This cover closes the top of a vehicle's body round its lift. It goes on last but for the turning disc and the deck above it. Datum: the lift's axis, x to the bow; heights from the tops of the frame's side walls.

1. The walls are 10 mm thick and run lengthwise at y ±210 to ±220. The cover rests on them and is screwed there.
2. The outer covers leave an opening from x -342.7 to 362.7 and y ±345.
3. A moving skirt, 531 by 409 mm outside and centred on the axis, rises and falls through the cover. A fingertip must not fit between them. On the skirt's long sides, screw and pin heads stand out by up to 2.2 mm and pass through the cover too.
4. A disc of 500 mm diameter turns about the axis, its underside 5 mm above the walls when lowered.
5. Once disc and deck are off, it comes off for service with a hand key. Nobody stands on it.
6. 300 a year, indoors.

The turning disc decides the shape: with 5 mm of height there is no room for folds or ribs. I use flat DC01 sheet, 1.5 mm thick and laser-cut, which leaves 3.5 mm under the disc.

Screw heads would take most of that. The eight holes therefore stand at x -280, -190, 190 and 270 over the walls, where even the nearest is 287 mm from the axis and outside the disc's 250.

The sheet is 700 by 686 mm and drops into its opening with 2 to 3 mm all round. The inner cut-out is 539 by 417 mm, 4 mm clear of the skirt on every side and 1.8 mm clear of the heads on its long sides, with 7 mm corners. It comes within 4 mm of the screw holes, which is enough for a cover that carries nothing. Beyond the walls the sheet overhangs by 123 mm and will give if leaned on.

The part in build123d (millimetres):

```python
"""Upper cover."""

from build123d import *

CLEAR = {3: 3.4, 4: 4.5, 5: 5.5, 6: 6.6, 8: 9, 10: 11}
SIDES = (-1, 1)
WALL_T = 10
WALL_Y = 210
UPPER_COVER, UPPER_COVER_X, UPPER_COVER_T = (700, 686), 10, 1.5  # it drops in last, between the other covers
UPPER_SCREW_X = (-280, -190, 190, 270)
CARRIER_SIZE = (380, 406)
LIFT_SKIRT_X = 264
LIFT_SKIRT_T = 1.5
FINGER_GAP = 4  # ISO 13857: a slot that keeps a fingertip out
HATCHWAY = (2 * (LIFT_SKIRT_X + LIFT_SKIRT_T + FINGER_GAP), CARRIER_SIZE[1] + 2 * (LIFT_SKIRT_T + FINGER_GAP))


def holes(table):
    """Circles from {diameter: places}."""
    with BuildSketch(mode=Mode.PRIVATE) as sketch:
        for d, places in table.items():
            with Locations(places):
                Circle(d / 2)
    return sketch.sketch


with BuildPart() as part:
    with BuildSketch():
        with Locations((UPPER_COVER_X, 0)):
            RectangleRounded(*UPPER_COVER, 4)
        RectangleRounded(*HATCHWAY, 2 * LIFT_SKIRT_T + FINGER_GAP, mode=Mode.SUBTRACT)
        add(holes({CLEAR[5]: [(x, s * (WALL_Y + WALL_T / 2)) for x in UPPER_SCREW_X for s in SIDES]}), mode=Mode.SUBTRACT)
    extrude(amount=UPPER_COVER_T)

result = part.part
```
